The output of a robot's last axis: tools bolt to its front, and a bevel wheel drives it from behind. Datum: the front face; all depths run back from there.

The front follows ISO 9409-1-80-6-M8, with a 50 mm pilot bore, 100 mm rim, six M8 threads on an 80 mm circle and an 8 mm pin hole on the same circle. A crossed roller bearing, 70 mm bore and 13 wide, lies from 30 to 43 mm. A lip seal for an 80 mm shaft runs from 20 to 27 mm, and the cap that holds it ends at 20 mm. The part's rear end is at 46 mm, and ten M4 screws on a 60 mm circle draw the bevel wheel toward it. The wheel stops 0.5 mm short of that end: its collar slips over the bearing's seat and clamps the bearing's inner ring through a 0.5 mm shim. A tube of 50 mm outside and 48 inside comes from the rear up to 32 mm. Hoses pass through the middle.

Torque peaks at 150 N m, and the tool weighs up to 35 kg with its load. Apprentices will change tools often. Coolant in front, grease behind; 60 a year.

Threads that are used again and again ask for strong steel, and a running surface for a seal asks for a hard and smooth one. The part is turned from quenched and tempered 42CrMo4, then drilled, tapped and reamed. At about 30 HRC that steel is still too soft for a lip with coolant outside, and turning leaves a fine spiral that carries liquid under it. So the seal's journal is induction hardened to at least 55 HRC and plunge ground to its 80 mm.

It steps down from the front: a rim of 99.96 mm, an 80 mm journal for the seal, and a 70.01 mm seat that grips the bearing lightly. The step between the last two is the bearing's shoulder. The rim's back stands at 18 mm, 2 mm clear of the cap.

The M8 holes are drilled about 16 mm deep with their points, so they stay blind in the 18 mm rim and coolant can't run through to the seal.

The passage is 48 mm, the same as the tube's inside, so the hoses meet no step where the tube ends. The tube goes 14 mm into a 50.12 mm bore, with room for glue. That leaves a 10 mm wall at the rear for the M4 threads.

The model, in CadQuery:

```python
"""Tool flange. Its front face is z = 90, and z points forward to the tool: a depth from the front is 90 - z."""

import math
import cadquery as cq

FLANGE_OUT = 90
PITCH = {4: 0.7, 8: 1.25}
LEAD_IN, PLAY, WIDE_PLAY = 0.5, 0.04, 0.12  # chamfer on seats; a pilot's clearance, close and wide
GRIP = 0.01
DRILL_POINT = 140


def stepped_hole(size, depth, drill, deep):
    """What a hole takes away, with its mouth at the origin and its way along +z."""
    tip = deep + drill / 2 / math.tan(math.radians(DRILL_POINT / 2))
    return (
        cq.Workplane("XZ")
        .polyline([(0, 0), (size / 2, 0), (size / 2, -depth), (drill / 2, -depth), (drill / 2, -deep), (0, -tip)])
        .close()
        .revolve(360, (0, 0, 0), (0, 1, 0))
        .val()
    )


def tapped_hole(size, depth):
    return stepped_hole(size, depth, round(size - PITCH[size] + 0.01, 1), depth + 2 * PITCH[size])


TWIST_BEARING = (70, 100, 13)
TWIST_BEARING_AT = 47
TWIST_SEAL = (80, 92, 7)
TOOL_BORE, TOOL_FACE, TOOL_BOLTS, TOOL_PIN = 50, 100, 80, (0, 40)  # ISO 9409-1-80-6-M8
PASSAGE_SEAL, PASSAGE_TUBE, PASSAGE_BORE = (50, 58, 4), (12, 58), 48  # the tube's ends and bore
BEVEL_BOLTS = 60
FLANGE_START = TWIST_BEARING_AT - 3
BEVEL_SCREW, BEVEL_SCREW_LENGTH, BEVEL_GRIP = 4, 25, 17

bearing_r, bearing_end = (TWIST_BEARING[0] + GRIP) / 2, TWIST_BEARING_AT + TWIST_BEARING[2]
seal_r, seal_end = TWIST_SEAL[0] / 2, 72
face_r = (TOOL_FACE - PLAY) / 2
passage_r, passage_end = (PASSAGE_SEAL[0] + WIDE_PLAY) / 2, PASSAGE_TUBE[1]
bore_r, bore_end = PASSAGE_BORE / 2, FLANGE_OUT - 8
tool_r = TOOL_BORE / 2

# (radius, z) along the outside and back down the bore, with a lead-in on each edge that stands out
section = [
    (bearing_r - LEAD_IN, FLANGE_START),
    (bearing_r, FLANGE_START + LEAD_IN),
    (bearing_r, bearing_end),
    (seal_r - LEAD_IN, bearing_end),
    (seal_r, bearing_end + LEAD_IN),
    (seal_r, seal_end),
    (face_r - LEAD_IN, seal_end),
    (face_r, seal_end + LEAD_IN),
    (face_r, FLANGE_OUT - LEAD_IN),
    (face_r - LEAD_IN, FLANGE_OUT),
    (tool_r + LEAD_IN, FLANGE_OUT),
    (tool_r, FLANGE_OUT - LEAD_IN),
    (tool_r, bore_end),
    (bore_r + LEAD_IN, bore_end),
    (bore_r, bore_end - LEAD_IN),
    (bore_r, passage_end + LEAD_IN),
    (bore_r + LEAD_IN, passage_end),
    (passage_r, passage_end),
    (passage_r, FLANGE_START + LEAD_IN),
    (passage_r + LEAD_IN, FLANGE_START),
]
flange = cq.Workplane("XZ").polyline(section).close().revolve(360, (0, 0, 0), (0, 1, 0))

front = cq.Workplane("XY", origin=(0, 0, FLANGE_OUT))
back = cq.Workplane(cq.Plane(origin=(0, 0, FLANGE_START), xDir=(1, 0, 0), normal=(0, 0, -1)))

tool_tap = tapped_hole(8, 12.5)
pin_ream = stepped_hole(8, 9, 7.8, 10)
bevel_tap = tapped_hole(BEVEL_SCREW, BEVEL_SCREW_LENGTH - BEVEL_GRIP + 2 * PITCH[BEVEL_SCREW])

flange = (
    flange
    .cut(front.polarArray(TOOL_BOLTS / 2, 0, 360, 6).eachpoint(lambda loc: tool_tap.moved(loc), True))
    .cut(front.pushPoints([TOOL_PIN]).eachpoint(lambda loc: pin_ream.moved(loc), True))
    .cut(back.polarArray(BEVEL_BOLTS / 2, 0, 360, 10).eachpoint(lambda loc: bevel_tap.moved(loc), True))
)

result = flange
```
